Warm air from a laser leaves the back of a bench instrument through an outlet 120 mm wide and 24 mm high, and a hood turns it up into a 4 inch hose; this part is the hood's upright wall, between a floor plate and a top plate, and it carries the hose's pull to the instrument. Both plates are 1.5 mm steel, lie 47 mm apart, and are 264 mm wide at the instrument's back and 64 mm wide at 128 mm behind it, with corners of 4.5 mm radius. From the middle of the back and the floor plate's upper face, the outlet's centre is 14.5 mm up, and M4 screws come from inside the instrument at x ±105, 23.5 mm up; the hood is closed before it is mounted, and 500 are needed a year.

The wall must close three sides of the hood, leave the fourth open to the outlet and give the screws something to hold. One strip of 1.5 mm DC01 does all this with four folds. It welds readily to the plates, and the hood is powder coated afterwards as one piece.

The strip follows the plates' edge, so its rims meet them all round for welding. At the instrument its ends turn inward through 128 degrees and form two flanges, each of which lies flat against the back over a width of 28 mm, up to where the fold's rounding begins. As the strip's ends lie at the opening, they need no seam of their own.

Between the flanges 190 mm stays open. That is 35 mm more than the outlet on each side, so the flanges do not stand in the air.

No hand can reach into the closed hood to hold a nut, and 1.5 mm of steel would give an M4 thread only two turns. Each flange therefore has a 5.4 mm hole for a clinch nut.

The part in build123d (millimetres):

```python
"""Hood wall."""

from build123d import *

SHEET = 1.5
HOOD_ROOT, HOOD_TIP, HOOD_DEPTH, HOOD_Z, HOOD_H = 132, 32, 128, 561, 50
HOOD_SCREWS = [(x, 586) for x in (-105, 105)]
Z = Vector(0, 0, 1)
CUT = Mode.SUBTRACT
CLINCH = {3: (4.2, 6.3, 1.5), 4: (5.4, 7.9, 2), 6: (8.7, 11, 4)}  # shank, body, height


def wall(y):
    """Upright plane at y, with x and z as its axes; it faces the front."""
    return Plane.XZ.offset(-y)


def pins(plane, points, d, depth):
    """Cutters for holes that go down from plane."""
    return [Solid.make_cylinder(d / 2, depth, Plane(plane.from_local_coords(p), z_dir=-plane.z_dir)) for p in points]


def make_hood_floor():
    with BuildPart() as floor:
        with BuildSketch() as outline:
            Polygon((-HOOD_ROOT, 0), (HOOD_ROOT, 0), (HOOD_TIP, HOOD_DEPTH), (-HOOD_TIP, HOOD_DEPTH), align=None)
            fillet(outline.vertices(), 3 * SHEET)
        extrude(amount=SHEET)
    return floor.part


with BuildPart() as band:
    with BuildSketch() as outline:
        add(make_hood_floor().faces().sort_by(Axis.Z)[0])
        offset(amount=-SHEET, mode=CUT)
        Rectangle(2 * HOOD_SCREWS[1][0] - 20, 4 * SHEET, mode=CUT)
    extrude(amount=HOOD_H - 2 * SHEET, dir=Z)
    add(pins(wall(0), [(x, z - HOOD_Z - SHEET) for x, z in HOOD_SCREWS], CLINCH[4][0], SHEET), mode=CUT)

result = band.part
```
